All cables from the cabinet reach the robot through a box behind its base. The box also holds two circuit boards.

- Base: flat rear face with an opening 252 wide and 142 high, its lower edge 26 above the feet. M6 threads at 136 either side of the middle, 36 and 148 above the feet.
- Power socket: cut-out 82 × 35, M4 screws at 103 × 32.
- Signal socket: 20 hole, M3 screws at 20 × 20.
- Air union: 22.5 hole. Data feed-through: M16 × 1.5.
- Battery holder: 33 hole, reaching 60 in from the outside, two M4 screws 46 apart.
- Boards of 124 × 78 and 110 × 60, on M3 standoffs 10 high, with holes 5 in from their edges.
- The smaller board has six brake-release buttons, 16 apart in a row 12 above its middle, under 12 mm sealing boots. Nothing falling from above may press them.
- An earth bar on two M4 screws 86 apart.
- Coolant mist and chips; 1,200 a year.

Everything mounts on one wall, so I make a tray with its opening toward the base: a 6 mm panel with sides round it. Sand-cast A356 gives wall, screw bosses and visor in one piece, and 6 mm of metal takes the M3 and M4 threads without loose nuts. These threads run right through the panel, and coolant would creep along them to the boards, so every screw and standoff in them is set in thread sealant, and afresh whenever one has been taken out.

The boards sit side by side in the upper half, the sockets, battery and air union below them. The panel stands 77 mm from the joint face, which leaves 17 mm behind the battery. A visor along the top reaches 20 mm past the panel and shields the buttons.

Four long M6 screws pass through 30 mm bosses into the base, with their heads sunk 12 mm. The bosses stand level with their screws, 36 and 148 above the feet, which leaves 4.7 mm of metal between each head's recess and the inside. With the lower two 6 mm further down, only 1.5 mm would be left, and a shifted core could open it to the coolant. The joint face is milled flat for a gasket. All sides have draft toward the opening, so the pattern releases.

The part in CadQuery (millimetres):

```python
"""Connector box, placed as on the robot: the origin is on the base's vertical axis, level with the undersides of the feet; z is up, and the base's rear face lies at x = -285."""

from math import radians, tan
import cadquery as cq

STOCK = 3  # on cast faces that are machined
GASKET = 1.6  # 2 thick, squeezed by a fifth
CLEAR = {3: 3.4, 4: 4.5, 5: 5.5, 6: 6.6, 8: 9, 10: 11, 12: 13.5, 16: 18}


def corners(w, h, centre=(0, 0)):
    return [(centre[0] + a * w / 2, centre[1] + b * h / 2) for a, b in ((-1, -1), (1, -1), (1, 1), (-1, 1))]


BOX_X = -285
BOX_SCREWS = corners(272, 112, (0, 92))
PANEL_X, PANEL = -364, 6
POWER_SOCKET, POWER_CUTOUT, POWER_PITCH = (62, 60), (82, 35), (103, 32)
SIGNAL_SOCKET, SIGNAL_PITCH = (-62, 52), (20, 20)
AIR_INLET, DATA_INLET, UNION_HOLE = (-13, 48), (-35, 70), 22.5
BATTERY = (-98, 60)
BATTERY_PITCH = 46
POWER_SCREWS, SIGNAL_SCREWS = corners(*POWER_PITCH, POWER_SOCKET), corners(*SIGNAL_PITCH, SIGNAL_SOCKET)
BATTERY_SCREWS = [(BATTERY[0], BATTERY[1] + side * BATTERY_PITCH / 2) for side in (1, -1)]
EARTH_BAR = (70, 86.5)
BAR_SPAN = 86
BAR_SCREWS = [(EARTH_BAR[0] + side * BAR_SPAN / 2, EARTH_BAR[1]) for side in (1, -1)]
MEASURE_BOARD, MEASURE_SIZE = (-58, 123), (124, 78)
BRAKE_BOARD, BRAKE_SIZE = (65, 126), (110, 60)
BOARD_INSET = 5
BUTTON_PITCH = 16
BUTTON_RISE = 12
BOOT_D = 12


def board_holes(size, centre=(0, 0)):
    return corners(size[0] - 2 * BOARD_INSET, size[1] - 2 * BOARD_INSET, centre)


BUTTONS = [(BRAKE_BOARD[0] + BUTTON_PITCH * (k - 2.5), BRAKE_BOARD[1] + BUTTON_RISE) for k in range(6)]
STANDOFFS = board_holes(MEASURE_SIZE, MEASURE_BOARD) + board_holes(BRAKE_SIZE, BRAKE_BOARD)
BOX_SCREW_X, BOX_FACE = PANEL_X + 12, BOX_X - GASKET
PARTING = BOX_FACE + STOCK


def block(start, y0, y1, z0, z1, draft):
    """A block that narrows from the parting plane toward its start."""
    return (
        cq.Workplane("YZ", origin=(PARTING, (y0 + y1) / 2, (z0 + z1) / 2))
        .rect(y1 - y0, z1 - z0)
        .extrude(start - PARTING, taper=draft)
    )


def connector_box_skin():
    skin = block(PANEL_X, -148, 148, 19, 170, 1).edges("not >X").fillet(7)

    # the visor guards the brake buttons
    slope = cq.Workplane("XZ").polyline([(-402, 159), (-348, 192), (-402, 192)]).close().extrude(200, both=True)
    visor = block(-384, -152, 152, 164, 181, 1).cut(slope).edges("not >X").fillet(2)
    skin = skin.union(visor)

    # a bead along each side
    for side in (1, -1):
        bead = block(PANEL_X + 3, side * 144 - 6, side * 144 + 6, 140.5, 149.5, 1)
        skin = skin.union(bead.edges("not >X").fillet(2))
    return skin


def connector_box_room():
    room = block(PANEL_X + PANEL, -142, 142, 25, 174, 1.5).edges("not >X").fillet(5)

    # screw bosses, level with their screws
    length = PARTING - PANEL_X
    boss = cq.Solid.makeCone(15, 15 - length * tan(radians(1.5)), length)
    bosses = (
        cq.Workplane("YZ", origin=(PANEL_X, 0, 92))
        .rarray(280, 112, 2, 2)
        .eachpoint(lambda loc: boss.moved(loc), True)
    )
    return room.cut(bosses)


def panel_holes(body, places, d, depth=PANEL + 1):
    """Round holes from the panel's outer face inward."""
    return body.copyWorkplane(cq.Workplane("YZ", origin=(PANEL_X, 0, 0))).pushPoints(places).circle(d / 2).cutBlind(depth)


def make_connector_box():
    face_cut = cq.Workplane("YZ", origin=(BOX_FACE, 0, 100)).rect(450, 190).extrude(9)
    box = connector_box_skin().cut(face_cut).cut(connector_box_room())

    # panel cut-out for a size 16B housing
    cutout = (
        cq.Workplane("YZ", origin=(PANEL_X - 2, *POWER_SOCKET))
        .rect(*POWER_CUTOUT)
        .extrude(PANEL + 3)
        .edges("|X")
        .fillet(5)
    )
    box = box.cut(cutout)

    box = panel_holes(box, BOX_SCREWS, 12, BOX_SCREW_X - PANEL_X)
    box = panel_holes(box, BOX_SCREWS, CLEAR[6], BOX_FACE - PANEL_X + 1)
    box = panel_holes(box, [SIGNAL_SOCKET], 20)
    box = panel_holes(box, BUTTONS, BOOT_D)
    box = panel_holes(box, STANDOFFS + SIGNAL_SCREWS, 3)  # these and the M4 threads run through the panel: set in thread sealant
    box = panel_holes(box, [BATTERY], 33)
    box = panel_holes(box, POWER_SCREWS + BATTERY_SCREWS + BAR_SCREWS, 4)
    box = panel_holes(box, [AIR_INLET], UNION_HOLE)
    return panel_holes(box, [DATA_INLET], 16)


result = make_connector_box()
```
